A 22 mm bearing sits in a block and stands 2.5 mm proud of the block's face; this piece, one of 1,500 a year, clamps it there and also serves as the end stop that a sliding carriage runs into. Measured from the block's face and the bearing's axis, there are four M3 threads on a rectangle 22 mm wide and 16 mm high, the outer ring's face spans 19 to 22 mm in diameter, and the inner ring (12 mm) and an 11.6 mm shaft turn inside it, until the shaft grows to 16 mm at 6 mm from the face. The screw pulls on the bearing with 300 N at work and 1,260 N at motor stall, there is 32.4 mm of width between two walls, and nothing may stand out of the stop face.

The cap must press on the bearing's outer ring and on nothing else. Its recess is 2.3 mm deep over a ring that stands 2.5 mm proud, so a 0.2 mm gap to the block always remains and the screws' force goes into the ring. A 15 mm hole clears the inner ring and the shaft.

It is 30 x 24 mm and 4.3 mm thick, so its face ends 4.5 mm from the block, 1.5 mm short of the thicker shaft. Only 2 mm of metal is left over the ring, and less beside the countersinks. That thin floor takes the thrust and the carriage's knocks, so it is C45 steel, milled from flat bar with the recess first, then zinc plated.

Countersunk screws keep the stop face flat. At 0.4 N m each clamps with about 0.4 / (0.2 x 0.003) = 670 N. The four give 2,700 N, above the 1,260 N at stall.

CAD program (build123d, mm):

```python
"""Bearing cap. Origin on the screw axis, in the face that stops the carriage"""

from build123d import *

LEAD_IN = 0.3  # chamfer at bores and seats
M3_CLEAR = 3.4
M3_CSINK = 6.8  # ISO 10642 head
BLOCK_T = 10
BLOCK_SHOULDER, BLOCK_HOLE = 1.5, 15  # bears on the outer ring only
FIXED_BEARING = (8, 22, 11)  # 30/8-2RS, two rows in angular contact, sealed on both sides
CAP_W, CAP_H, CAP_T, CAP_R = 30, 24, 4.3, 4
CAP_GAP, CAP_PLAY = 0.2, 0.2  # the cap bears on the outer ring, never on the block; its screws take 0.4 N m
CAP_HOLES = (22, 16)
BLOCK_SEAT_DEPTH = BLOCK_T - BLOCK_SHOULDER
CAP_RECESS = FIXED_BEARING[2] - BLOCK_SEAT_DEPTH - CAP_GAP


def square(width, height=None, centre=(0, 0)):
    """The four corners of a hole pattern."""
    return [(centre[0] + a * width / 2, centre[1] + b * (height or width) / 2) for a, b in ((-1, -1), (1, -1), (1, 1), (-1, 1))]


def across(x, y, z, facing):
    """The mouth of a hole along x, in a face that looks toward facing (1 or -1)."""
    return Plane((x, y, z), z_dir=(facing, 0, 0)).location


def rim(part, x, diameter):
    """The round edge of that diameter in the face at x."""
    return [e for e in part.edges().filter_by(GeomType.CIRCLE) if abs(e.radius - diameter / 2) < 1e-6 and abs(e.arc_center.X - x) < 1e-6]


with BuildPart() as cap:
    with BuildSketch(Plane.YZ):
        RectangleRounded(CAP_W, CAP_H, CAP_R)
    extrude(amount=CAP_T)
    with Locations(across(CAP_T, 0, 0, 1)):
        CounterBoreHole(BLOCK_HOLE / 2, (FIXED_BEARING[1] + CAP_PLAY) / 2, CAP_RECESS)
    chamfer(rim(cap, CAP_T, FIXED_BEARING[1] + CAP_PLAY), LEAD_IN)
    with Locations(*[across(0, y, z, -1) for y, z in square(*CAP_HOLES)]):
        CounterSinkHole(M3_CLEAR / 2, M3_CSINK / 2, counter_sink_angle=90)

result = cap.part
```
